The load bed of an 8 t transporter is a welded steel grid under a 6 mm plate. This part forms its long outer edges.

- Each long edge is straight for 6,760 mm, symmetrical about the bed's middle. A corner piece then turns it by 45°.
- Measured inward from the outer face, lift and guide seats are welded on at 90 mm. One of them sits at the bed's middle.
- The grid is 90 mm deep from underside to top plate.
- The edge shares bending with three other long members; its part is 7.2 kN m. Loads also land on it directly.
- The bed is lifted by crane, so mass counts.
- Steel stock comes in 6 m bars.
- The bed gets wet, and its ends must not collect water.

There are 12 beds a year, each with two long edges.

With 90 mm of depth and 90 mm to the seats, a square hollow section of 90 x 90 mm fills the room and keeps the mass down. A 5 mm wall gives about 43 cm³, so 7.2 kN m bends it at 167 MPa. S355 leaves a margin of two, which I want because a joint falls in the middle.

That joint can't be avoided: the edge is 6,760 mm long and the bars are 6 m. I split it at the middle into two equal lengths of 3,379 mm with a 2 mm gap for the weld, so one piece, turned over, serves all four places.

The inner end is sawn square, and that alone isn't enough for the butt weld. The tube can only be welded from outside, and square edges set tight together fuse through perhaps 3 mm of the 5 mm wall: that leaves about 27 cm³, so 265 MPa and a margin of only 1.3. So the inner end has a 30° bevel all round the outside, 4 mm deep into the wall, and the two pieces are welded right through over the 2 mm gap. The joint then has the tube's full wall, and keeps the margin of two. The weld is ground flush where the top plate and the middle seat lie on it. The outer end is mitred by 22.5°, half of the 45° turn, so it meets the corner piece on equal faces and the weld closes the tube against water. Apart from that bevel, sawing is the only cutting needed. The piece is painted with the welded deck.

The part in CadQuery (millimetres):

```python
"""Rim side. The bed's middle is at x = -1690; the bevelled end stops 1 mm short of it, for the gap of the butt weld."""

import math
import cadquery as cq

LENGTH = 6900
CORNER = 70
DECK_TUBE, DECK_TUBE_T, DECK_TUBE_R = 90, 5, 10
MITRE_ANGLE = 22.5
MITRE = math.tan(math.radians(MITRE_ANGLE))
BUTT_BEVEL, BUTT_BEVEL_ANGLE, BUTT_GAP = 4, 30, 2  # depth into the wall, angle, and gap between the two pieces, so that they are welded right through from outside

RIM_SIDE_L = LENGTH / 2 - CORNER


def rounded_square(width, radius):
    return cq.Sketch().rect(width, width).vertices().fillet(radius)


def make_rim_side():
    end = RIM_SIDE_L / 2
    butt = (BUTT_GAP - RIM_SIDE_L) / 2  # half the gap
    bevel_length = BUTT_BEVEL * math.tan(math.radians(BUTT_BEVEL_ANGLE))
    shoulder = butt + bevel_length

    outer = rounded_square(DECK_TUBE, DECK_TUBE_R)
    inner = rounded_square(DECK_TUBE - 2 * DECK_TUBE_T, DECK_TUBE_R - DECK_TUBE_T)

    body = cq.Workplane("YZ", origin=(shoulder, 0, 0)).placeSketch(outer).extrude(end - shoulder)
    bevel = (
        cq.Workplane("ZY", origin=(shoulder, 0, 0))
        .placeSketch(outer)
        .extrude(bevel_length, taper=90 - BUTT_BEVEL_ANGLE)
    )
    bore = cq.Workplane("YZ", origin=(-end, 0, 0)).placeSketch(inner).extrude(RIM_SIDE_L + 10)
    # the outer face, at -y, keeps its full length
    mitre = (
        cq.Workplane("XY")
        .polyline([
            (end, -DECK_TUBE / 2),
            (end + DECK_TUBE, -DECK_TUBE / 2),
            (end + DECK_TUBE, DECK_TUBE / 2),
            (end - DECK_TUBE * MITRE, DECK_TUBE / 2),
        ])
        .close()
        .extrude(DECK_TUBE, both=True)
    )
    return body.union(bevel).cut(bore).cut(mitre)


result = make_rim_side()
```
